A racing quadcopter's receiver has two wire aerials, each led through a nylon tube 3 mm across and about 100 mm long. This part holds both tubes, spread 20 degrees to either side of the craft's centreline, on a knurled spacer 5 mm in diameter that runs crosswise between side plates 29 mm apart. The pilot sets their angle by hand, without tools, and it must stay there in flight; in a crash the tubes should give way and not snap off. The aerial leads, up to 1.5 mm thick, enter the tubes from the holder's end. It slides onto the spacer before the second side plate goes on; 2,000 a year.

Grip, give and no tools all point to a soft elastomer, so the holder is one TPU moulding.

Two rings, each 4.5 mm wide, have bores 0.15 mm smaller than the spacer and hold their setting by friction on the knurl. The slip torque, estimated at 0.12 N m, should stay below the 0.16 N m at which a tube kinks; both are to be tested. Over its rings the holder is 24 mm long, so it fits between the side plates with 2.5 mm to spare at each end.

Webs join the rings to a 5.4 mm bar set off from the spacer, which carries two sockets, 6.4 mm across and splayed 20 degrees. Each is 6 mm deep and 0.4 mm tight on its tube. A 1.8 mm hole behind it passes the lead, and its step stops the tube.

Rings and sockets point three ways. Loose core pins form them in a plain two-plate mould and are drawn out on the bench, which at this volume saves slides.

CAD program (build123d, mm):

```python
"""Aerial holder."""

from math import cos, radians, sin, sqrt
from build123d import *

STANDOFF_D = 5
AERIAL_SPLAY = 20
RING_D, RING_Y, RING_W = 8.2, 7.5, 4.5
RING_GRIP, SOCKET_GRIP = 0.15, 0.4  # the rings slip at about 0.12 N m, before a tube kinks at 0.16
BAR_AT, BAR_D = (4.3, -9.5), 5.4
SOCKET_D, SOCKET_L = 6.4, 7.5
SOCKET_MOUTH = (8.2, 5.2, BAR_AT[1])
SOCKET_DEPTH, WIRE_HOLE, LEAD_IN = 6, 1.8, 0.4
TUBE_D = 3


def socket_plane(side):
    """At a socket's mouth, with z along its tube."""
    x, y, z = SOCKET_MOUTH
    a = radians(AERIAL_SPLAY)
    return Plane((x, side * y, z), x_dir=(0, 0, 1), z_dir=(cos(a), side * sin(a), 0))


reach, seat = Vector(BAR_AT), (TUBE_D - SOCKET_GRIP) / 2
lean = (RING_D - BAR_D) / 2 / reach.length
normals = [reach.normalized() * lean + reach.normalized().rotate(Axis.Z, turn) * sqrt(1 - lean ** 2) for turn in (90, -90)]
with BuildPart() as holder:
    with BuildSketch(Plane.XZ.offset(RING_Y), Plane.XZ.offset(-RING_Y - RING_W)):
        Circle(RING_D / 2)
        Polygon(normals[1] * RING_D / 2, reach + normals[1] * BAR_D / 2, reach + normals[0] * BAR_D / 2, normals[0] * RING_D / 2, align=None)
        Circle((STANDOFF_D - RING_GRIP) / 2, mode=Mode.SUBTRACT)
    extrude(amount=RING_W)
    mouths = holder.edges().filter_by(GeomType.CIRCLE).filter_by(lambda e: abs(2 * e.radius - STANDOFF_D + RING_GRIP) < 0.01)
    chamfer([e for e in mouths if abs(e.center().Y) > RING_Y + 1], LEAD_IN)
    with BuildSketch(Plane.XZ), Locations(BAR_AT):
        Circle(BAR_D / 2)
    extrude(amount=RING_Y + RING_W, both=True)
    with BuildSketch(socket_plane(1), socket_plane(-1)):
        Circle(SOCKET_D / 2)
    extrude(amount=-SOCKET_L)
    for side in (1, -1):
        mouth = socket_plane(side)
        with BuildSketch(Plane(mouth.origin, x_dir=mouth.x_dir, z_dir=-mouth.y_dir)):
            Polygon((0, -SOCKET_L), (WIRE_HOLE / 2, -SOCKET_L), (WIRE_HOLE / 2, -SOCKET_DEPTH), (seat, -SOCKET_DEPTH),
                    (seat, -LEAD_IN), (seat + LEAD_IN, 0), (0, 0), align=None)
        revolve(axis=Axis(mouth.origin, mouth.z_dir), mode=Mode.SUBTRACT)

result = holder.part
```
